- The replaceable end of a tank's air inlet, to which staff screw a hose.
- Datum: the lower sealing shoulder, height 0.
- Below: a female G1/8 thread in a brass fitting, its face at −1.5. The thread runs from 1.2 to 9 mm below that face, and the hole is 10.5 mm deep.
- Above: the hose's female G1/8 end, with a flat face.
- Each joint seals on a nylon washer, 8.8 by 14 by 1.5 mm, which must not fall off when the joint is undone.
- Air at up to 9 bar, in and out.
- The hose end is screwed on and off often, so its thread will wear first.
- Need: 3,000 a year.

Wear on the hose thread decides the shape. I make both ends alike, G1/8 and 8 mm long, so a worn nipple can be turned round before it is replaced.

Between them is a 14 mm hexagon, 4 mm thick. It gives the spanner a grip and each 14 mm washer a shoulder. I turn it from C360 brass hexagon bar, which matches the fitting below and threads cleanly.

Each stud has a 2.1 mm relief under its shoulder, 0.9 mm deep, where the 1.5 mm washer stays captive. Less the washer, the stud enters 6.5 mm, well short of the hole's bottom.

The bore is 5.2 mm. At the relief, the thinnest place, that leaves a 1.4 mm wall. Air at 9 bar pushes with only 0.9 × π/4 × 9.7² = 67 N, so handling sets this wall, not pressure.

The part in OpenSCAD (millimetres):

```openscad
// Inlet nipple.

$fn = 96;

G18 = 9.728;
STUD_RELIEF = 2.1;
STUD_UNDERCUT = 0.9;
NIPPLE_AF = 14;
NIPPLE_H = 4;
NIPPLE_END = 8;
NIPPLE_BORE = 5.2;

eps = 0.01;

// Where the 30 degree chamfer of a hexagon runs out past its corners: radius and depth.
function hexagon_chamfer(flats) =
    let (corner = flats / sqrt(3) + 0.1)
    [corner, (corner - flats / 2 + 0.1) * tan(30)];

module hexagon(flats, height) {
    chamfer = hexagon_chamfer(flats);
    corner = chamfer[0];
    drop = chamfer[1];

    intersection() {
        translate([0, 0, -eps])
            cylinder(d = 2 * flats / sqrt(3), h = height + 2 * eps, $fn = 6);
        rotate_extrude()
            polygon([
                [0, 0],
                [flats / 2 - 0.1, 0],
                [corner, drop],
                [corner, height - drop],
                [flats / 2 - 0.1, height],
                [0, height]
            ]);
    }
}

// A male thread under a shoulder at z = 0, with its relief and chamfer.
module stud(d, length) {
    relief = d / 2 - STUD_UNDERCUT;

    rotate_extrude()
        polygon([
            [0, -length],
            [d / 2 - STUD_UNDERCUT, -length],
            [d / 2, -length + STUD_UNDERCUT],
            [d / 2, -STUD_RELIEF],
            [relief, -STUD_RELIEF],
            [relief, eps],
            [0, eps]
        ]);
}

module nipple() {
    difference() {
        union() {
            hexagon(NIPPLE_AF, NIPPLE_H);
            stud(G18, NIPPLE_END);
            translate([0, 0, NIPPLE_H])
                mirror([0, 0, 1])
                    stud(G18, NIPPLE_END);
        }
        translate([0, 0, -NIPPLE_END - eps])
            cylinder(d = NIPPLE_BORE, h = NIPPLE_H + 2 * NIPPLE_END + 2 * eps);
    }
}

nipple();
```
